- Lower rear wall of a granulator's hopper (89 kg with its chute, estimated). The hopper's hinge and balancing strut pull and push on it.
- Datum: the hinge axis at mid-width; heights run up the wall.
- Outer side walls: inner faces 406 apart. Inner side walls: outer faces 308 apart, ending 42 mm in front of the axis; the plate lies against them.
- Seat bar below: top at height 12. Rear skin above: starts at height 260.
- Two hinge lugs, 15 thick, 143 to each side, reaching up to height 60.
- Strut lug: 15 thick, 64 high, 192.5 to the right at height 200. The strut pushes forward on its pin, 210 to the right, with up to 2.4 kN.
- Cable gland M16 x 1.5, 186 to the left at height 40, leading into the double wall. Earth stud 192 to the right at height 32.
- Hands touch it. 150 a year.

The gland decides the thickness: 6 mm gives its thread four turns, so it needs no nut inside the double wall. The strut then strains the plate little. It acts 7 mm outside the outer side wall's inner face, and so pulls the plate off the inner wall, 49 mm further in, with 2,400 x 7 / 49 = 343 N. At the lug's edge, 31 mm from there, that bends it with 10.6 N·m. Over the lug's 64 mm this is 10,600 / 384 = 28 N/mm².

So it is a flat 6 mm plate of S235, laser-cut, which takes the welds of lugs, seat and walls. It is 406 wide, to fill the space between the outer walls, and 248 high, from the seat to the skin. Above that no lug pulls, and the thin skin can take over.

The edges are broken 0.3 for hands.

The model, in FreeCAD:

```python
"""Back plate. The hinge axis lies at y = 255, z = 40; z runs up the wall, and -y points forward."""

import FreeCAD as App
import Part
from FreeCAD import Vector

SHEET = 2
EDGE_BREAK = 0.3  # brushed, as hands touch the plate
SPLIT_W = 40
BAR = 12
HOPPER_HALF = 205
HOPPER_V = 215
INNER_HALF = HOPPER_HALF - SHEET
SEAT_W = SPLIT_W + BAR
BACK_PLATE = 6
BACK_PLATE_W = 300
HOPPER_GLAND = Vector(-186, HOPPER_V - SHEET + BACK_PLATE, 80)

plate = Part.makeBox(
    2 * INNER_HALF, BACK_PLATE, BACK_PLATE_W - SEAT_W,
    Vector(-INNER_HALF, HOPPER_V - SHEET, SEAT_W),
)

# Chamfers the outline on both faces
middle = HOPPER_V - SHEET + BACK_PLATE / 2
outline = [e for e in plate.Edges if abs(e.CenterOfMass.y - middle) > BACK_PLATE / 4]
plate = plate.makeChamfer(EDGE_BREAK, outline)

gland = Part.makeCylinder(16 / 2, BACK_PLATE, HOPPER_GLAND, Vector(0, -1, 0))  # EN 60423, M16 x 1.5
result = plate.cut(gland)

Part.show(result)
```
